- The top of a hand-set scissor lift on a sewer crawler. It carries the camera head at its front end.
- Datum: the rear pivot's axis; distances forward and up.
- Rear pivot: an 8 mm acetal bush each side. The arms' outer faces are 95 mm apart.
- Sliding pins: 8 mm bushes each side, level with the pivot, travelling from 179.1 to 269.5 mm forward.
- A clamping bar travels with them. Its rubber pad presses up against a surface 14 mm above the axis, drawn by two M5 knobs from above, 21 mm either side of the middle.
- Head: on a steel plate 96.8 mm wide and 4 mm thick, to be joined in from 286.5 mm forward.
- Below: nothing lower than 20 mm under the axis.
- Load: 37 N at 354 mm forward. Sewage. 300 a year.

Pins at both sides and a clamping face above them make an inverted U. It is one sheet of 2.5 mm stainless 304, laser-cut and bent twice, and the steel head plate can be welded into its mouth.

The walls stand 97 mm apart inside, which leaves 1 mm beside each arm. They reach 14 mm below the axis. The roof's underside is 14 mm above it, where the pad presses.

The side slots are 8.8 mm wide and cover the pins' travel with 0.3 mm spare. Two 5.5 mm slots in the roof let the knobs travel along. Four cross slots and a cut-out at the rear open the roof further.

Folded is the short lever, full lift the long one: 37 N × 175 mm = 6.5 N m at the sliding pins. Between roof and lower wall strips, 24 mm apart, that is 270 N on 48 mm², under 6 MPa.

CAD program (CadQuery, mm):

```python
"""Top channel. Origin on the rear pivot's axis, midway between the walls; forward is -y, up is +z."""

from math import sqrt
import cadquery as cq

CLEAR = {2: 2.4, 2.5: 2.9, 3: 3.4, 4: 4.5, 5: 5.5, 6: 6.6}
SIDES = (1, -1)
SHEET = 2.5
BEND_R = 2.5
BUSH_D = 8
TOP_SLOT_W = 8.8
SLOT_SPARE = 0.3
OUTER_ARM = 200
INNER_ARM = 250
CROSSING = 0.4
PIVOT_Y = 41
RISE_FOLDED = 14
RISE_FULL = 166
CHANNEL_X, CHANNEL_TOP, CHANNEL_LOW, CHANNEL_FRONT, CHANNEL_REAR = 51, 16.5, -14, -291, -38  # from the rear pivot's axis
KNOB_X = 21
KNOB_THREAD = 5
VENT_YS = (-71, -96.5, -122, -147.5)


def scissor(rise):
    """y of the centre pin, the lower slider, the upper slider and the rear pivot at that rise, from the crawler's middle."""
    outer, inner = sqrt(OUTER_ARM**2 - rise**2), sqrt(INNER_ARM**2 - rise**2)
    centre = PIVOT_Y - CROSSING * outer
    return centre, centre - CROSSING * inner, PIVOT_Y - outer, centre + (1 - CROSSING) * inner


TOP_SLOT = [scissor(rise)[2] - scissor(rise)[3] for rise in (RISE_FOLDED, RISE_FULL)]


def across(x):
    """The sketch plane (y, z) at x; it faces +x."""
    return cq.Workplane("YZ", origin=(x, 0, 0))


def level(z):
    return cq.Workplane("XY", origin=(0, 0, z))


def bend(s):
    """The quarter-round bend between the top and the wall on side s."""
    r, t = BEND_R, SHEET
    mid = sqrt(0.5)
    return (
        cq.Workplane("XZ", origin=(0, CHANNEL_REAR, 0))
        .moveTo(s * edge, high + r)
        .lineTo(s * edge, high + r + t)
        .threePointArc((s * (edge + (r + t) * mid), high + (r + t) * mid), (s * (edge + r + t), high))
        .lineTo(s * (edge + r), high)
        .threePointArc((s * (edge + r * mid), high + r * mid), (s * edge, high + r))
        .close()
        .extrude(CHANNEL_REAR - CHANNEL_FRONT)
    )


def wall(s):
    """The side wall on side s, with the bush's hole and the slider's slot."""
    return (
        across(s * CHANNEL_X)
        .moveTo(CHANNEL_FRONT, CHANNEL_LOW)
        .lineTo(0, CHANNEL_LOW)
        .threePointArc(((high - CHANNEL_LOW) / 2, (high + CHANNEL_LOW) / 2), (0, high))
        .lineTo(CHANNEL_FRONT, high)
        .close()
        .pushPoints([(0, 0)])
        .circle(BUSH_D / 2)
        .pushPoints([((sum(TOP_SLOT) - SLOT_SPARE) / 2, 0)])
        .slot2D(TOP_SLOT[1] - TOP_SLOT[0] + BUSH_D + SLOT_SPARE, TOP_SLOT_W)
        .extrude(-s * SHEET)
    )


edge, high = CHANNEL_X - SHEET - BEND_R, CHANNEL_TOP - SHEET - BEND_R
channel = (
    level(CHANNEL_TOP - SHEET)
    .polyline([(-edge, CHANNEL_FRONT), (edge, CHANNEL_FRONT), (edge, CHANNEL_REAR), (36, CHANNEL_REAR), (28, CHANNEL_REAR - 14),
               (-28, CHANNEL_REAR - 14), (-36, CHANNEL_REAR), (-edge, CHANNEL_REAR)])
    .close()
    .pushPoints([(0, y) for y in VENT_YS])
    .slot2D(78, 4)
    .pushPoints([(s * KNOB_X, sum(TOP_SLOT) / 2) for s in SIDES])
    .slot2D(TOP_SLOT[1] - TOP_SLOT[0] + CLEAR[KNOB_THREAD], CLEAR[KNOB_THREAD], 90)
    .extrude(SHEET)
)
for s in SIDES:
    channel = channel.union(bend(s)).union(wall(s))

result = channel
```
